The front edge of a solar panel, 1.6 mm thick, is caught and held down by four of these posts on a small race car. Each stands in a blind socket 3.8 mm deep, in pairs 8 mm between centres. The panel slides in from behind, sloping down toward the post at 7.5 degrees, until its edge is 1.5 mm from the post's axis with its lower corner 36.8 mm above the deck; hot glue then joins its top face to the post. A hand may push the post's top with 5 N. Yearly need: 12,000, for dry outdoor use.

A groove holds the panel's edge down even if the glue softens in the sun. It runs all round, so the post can be glued in at any angle, and a lathe can cut it.

The post is 6 mm bamboo with a 3 mm neck, which takes the panel 1.5 mm deep. Because of the slope, the edge fills 1.8 mm of height at the post's surface. The groove is 2.2 mm wide, with 0.3 mm chamfers to lead the panel in.

Above the groove the post goes on to 50.5 mm, which gives the glue 11.5 mm to grip. A push of 5 N at that top bends the neck with 5 x 13.7 = 69 N·mm, or 26 MPa on its 2.65 mm³. Bamboo carries that along its fibres.

CAD program (CadQuery, mm):

```python
"""Front dowel."""

import math
import cadquery as cq

DECK_L = 266.7
LEAD_IN = 0.3
DOWEL_D = 6
POST_INSET = 6.7
REAR_POST_Y, FRONT_POST_Y = POST_INSET, DECK_L - POST_INSET
REAR_DOWEL_H, FRONT_DOWEL_H = 69.5, 50.5
SOCKET_DEPTH = 3.8
NECK_D, NECK_W = 3, 2.2  # a groove all round each front dowel takes the panel's edge, however the dowel is turned
PANEL_L = 264
PANEL_T = 1.6
PANEL_TILT = 7.5  # it lies on the rear dowels' rims, and its front edge butts in the front dowels' grooves
PANEL_Y = FRONT_POST_Y - NECK_D / 2 - PANEL_L * math.cos(math.radians(PANEL_TILT)) - PANEL_T * math.sin(math.radians(PANEL_TILT))
PANEL_Z = REAR_DOWEL_H + (REAR_POST_Y + DOWEL_D / 2 - PANEL_Y) * math.tan(math.radians(PANEL_TILT))
NECK_Z = PANEL_Z - PANEL_L * math.sin(math.radians(PANEL_TILT))

outer, neck, top = DOWEL_D / 2, NECK_D / 2, NECK_Z + NECK_W

# A closed outline of (radius, height), revolved about z.
dowel = (
    cq.Workplane("XZ")
    .polyline([
        (0, -SOCKET_DEPTH),
        (outer, -SOCKET_DEPTH),
        (outer, NECK_Z - LEAD_IN),
        (outer - LEAD_IN, NECK_Z),
        (neck, NECK_Z),
        (neck, top),
        (outer - LEAD_IN, top),
        (outer, top + LEAD_IN),
        (outer, FRONT_DOWEL_H),
        (0, FRONT_DOWEL_H),
    ])
    .close()
    .revolve(360, (0, 0, 0), (0, 1, 0))
)

result = dowel
```
